Background: a folding leg for a drone of up to 600 g. u runs outboard from the rotor axis, z up from the floor.

- It turns on a 2 mm pin, 14 long, at u 28.5, z 112, between lugs 8.4 apart. The pin is fast in the leg. An O-ring, 3 x 1.5, at each side gives friction.
- Open, it rests on a bar with its face at u 27, z 117.5 to 122.3. It folds inward by 101.5°.
- A leaf spring's hook starts at u 27, z 123.1, bends down 70° on a 2.8 inner radius and ends near z 120. Folding must lift it by 0.9.
- A hollow tab, open inward, covers the leg down to z 67.3. Its edges lie at u 35.3 at z 108 and lean out 3.5° downward; its back is at u 40.7 there.
- One foot takes 12 N upward, or 10 N outward.
- 200,000 a year.

I put the foot 13 mm outboard of the pin, so the craft's weight holds the leg open. The outward skid governs: 10 N × 112 mm is 1.1 N m. A horn above the pin takes it to the bar, 6.7 mm up, with about 170 N on a face 8 mm wide. The horn's rounded crest lies behind the spring's hook.

Behind the tab the leg thins to 3.4 mm, with a spine that stands in the tab's hollow. Below, it steps out to 11.5 x 16 mm, and tapers to 6.4 x 14.5 mm at the foot. Just above the step a core of about 9 x 3.5 mm carries 10 N × 67 mm, some 36 MPa. That is the weak place, and the reason for tough PA6.

The tool parts on the leg's middle plane, so its halves form the pin's hole and the ring seats. The seats, 1 mm deep, squeeze the rings by a fifth. One slide from the top forms the step and hollows the leg to 0.9 mm walls. A 2.6 mm pin on that slide also cores the neck from above, at u 35 and down to z 105. Cores in the halves, from both sides of the neck, would stand right over the grooves that the slide must leave upward, and lock it in.

The part in build123d (millimetres):

```python
"""Leg."""

from functools import cache
from math import radians, tan
from build123d import *

TOP_Z = 140
RIM_Z = 133
ARCH = [(11, RIM_Z), (21, 129), (28.5, 121.5), (33.3, 113.5), (35.3, 108)]  # u, z of the rim where it runs down into the tab
PIN_D = 2
RING_SEAT_D = 5.9
RING_SEAT = 1
HINGE_U = 28.5
HINGE_Z = 112
LUG_R = 3.9
KNUCKLE_W = 8
LEG_SPLAY, STRIP_T, SHOULDER_Z, STEP_Z = 3.5, 3.4, 107.6, 67
STEP_T, STEP_W, FOOT_T, FOOT_W = 11.5, 16, 6.4, 14.5
LEG_WALL, LEG_HOLLOW_Z, SPINE_W = 0.9, 1.5, 7  # the hollow runs on behind the tab as two grooves
HORN_U = HINGE_U - 1.5
HORN_RAMP_Z, HORN_CREST, CREST_R = 119.9, (29.6, 121.6), 0.8
HOOK_ANGLE = 70


def slope(angle):
    return tan(radians(angle))


def post(d, z0, z1, draft=0.5):
    """A round boss or core pin from its root at z0 to its tip at z1, d across at the tip."""
    root, high = Plane((0, 0, z0), z_dir=(0, 0, z1 - z0)), abs(z1 - z0)
    return Solid.make_cone(d / 2 + high * slope(draft), d / 2, high, root) if draft else Solid.make_cylinder(d / 2, high, root)


def block(x0, x1, y0, y1, z0, z1, draft=0.0, r=0.0):
    """A box that has its size at z0 and narrows toward z1, with corners of radius r."""
    with BuildPart() as box:
        with BuildSketch(Plane(((x0 + x1) / 2, (y0 + y1) / 2, z0), x_dir=(1, 0, 0), z_dir=(0, 0, z1 - z0))):
            RectangleRounded(x1 - x0, y1 - y0, r) if r else Rectangle(x1 - x0, y1 - y0)
        extrude(amount=abs(z1 - z0), taper=draft)
    return box.part


def rib(x0, x1, y0, y1, root, tip):
    """A drafted rib that has its size at the tip."""
    more = abs(tip - root) * slope(0.5)
    return block(x0 - more, x1 + more, y0 - more, y1 + more, root, tip, 0.5)


def stop_u(z):
    """The plane in which a leg lies against its tab."""
    return ARCH[-1][0] + (ARCH[-1][1] - z) * slope(LEG_SPLAY)


def leg_section(z, inner=0.0, wall=0.0):
    """The leg across at height z, or its hollow behind those walls: a nearly flat inner face and a rounded back."""
    t, w = (foot + (step - foot) * z / STEP_Z for foot, step in ((FOOT_T, STEP_T), (FOOT_W, STEP_W)))
    u0, u1, v = stop_u(z) - STRIP_T + inner, stop_u(z) - STRIP_T + t - wall, w / 2 - wall
    with BuildSketch(Plane.XY.offset(z)) as cut:
        Polygon((u0, 0), (u0 + 0.2, -v), (u1 - 0.4, 0.3 - v), (u1, 0), (u1 - 0.4, v - 0.3), (u0 + 0.2, v), align=None)
        fillet([p for p in cut.vertices() if abs(p.Y) > 1 and p.X > u1 - 0.5], (u1 - u0) * 0.42)
        fillet([p for p in cut.vertices() if abs(p.Y) > 1 and p.X < u0 + 0.21], 0.8)
    return cut.sketch


@cache
def leg_relief():
    """What is left free over the leg's step, where the tab lies round the leg's spine, and the hollow under it."""
    with BuildPart() as free:
        with BuildSketch(Plane.XZ):
            Polygon((stop_u(STEP_Z), STEP_Z), (54, STEP_Z), (58, TOP_Z), (stop_u(TOP_Z), TOP_Z), align=None)
        extrude(amount=14, both=True)
        add(block(HINGE_U, stop_u(STEP_Z) + 0.1, -SPINE_W / 2 - 0.3, SPINE_W / 2 + 0.3, STEP_Z - 1, TOP_Z + 1, 0.55), mode=Mode.SUBTRACT)
        loft([leg_section(LEG_HOLLOW_Z, LEG_WALL, LEG_WALL), leg_section(STEP_Z + 0.5, STRIP_T + 0.3, LEG_WALL)], ruled=True)
        with BuildPart() as grooves:
            loft([leg_section(z, LEG_WALL + 0.1, LEG_WALL + 0.1) for z in (LEG_HOLLOW_Z + 10, SHOULDER_Z + 1)], ruled=True)
            add(rib(HINGE_U, 50, -KNUCKLE_W / 2 - 0.15, KNUCKLE_W / 2 + 0.15, 0, SHOULDER_Z + 2), mode=Mode.SUBTRACT)
    return free.part


crest_u, crest_z = HORN_CREST
with BuildPart() as leg:
    loft([leg_section(0), leg_section(SHOULDER_Z)], ruled=True)
    with BuildSketch(Plane.YZ):  # sole and shoulders fall away from the middle
        Polygon((0, 0.01), (10, 0.3), (10, SHOULDER_Z - 0.4), (0, SHOULDER_Z - 0.01), (-10, SHOULDER_Z - 0.4), (-10, 0.3), align=None)
    extrude(amount=70, mode=Mode.INTERSECT)
    with BuildSketch(Plane.XZ) as knuckle:
        with Locations((HINGE_U, HINGE_Z)):
            Circle(LUG_R - 0.05)
        Polygon((HINGE_U - 0.5, HINGE_Z - 3.6), (HINGE_U + 4.5, SHOULDER_Z - 3), (HINGE_U + 10, SHOULDER_Z - 3), (HINGE_U + 10, HINGE_Z - 3),
                (crest_u + (crest_z - HINGE_Z - 3) / slope(HOOK_ANGLE), HINGE_Z + 3), HORN_CREST, (HORN_U, HORN_RAMP_Z), (HORN_U, HINGE_Z), align=None)
        fillet(knuckle.vertices().sort_by(Axis.Y)[-1], CREST_R)
    extrude(knuckle.sketch, amount=KNUCKLE_W / 2, both=True, taper=0.7)
    add(leg_relief(), mode=Mode.SUBTRACT)
    with Locations(*[Pos(HINGE_U, 0, HINGE_Z) * Rot(turn, 0, 0) for turn in (90, -90)]):
        add(post(RING_SEAT_D, KNUCKLE_W, KNUCKLE_W / 2 - RING_SEAT), mode=Mode.SUBTRACT)
        add(post(PIN_D, KNUCKLE_W, 0, 0), mode=Mode.SUBTRACT)
    with Locations((HINGE_U + 6.5, 0)):  # the neck is cored from above, by a pin on the slide that forms the grooves
        add(post(2.6, HINGE_Z + 3, HINGE_Z - 7), mode=Mode.SUBTRACT)

result = leg.part
```
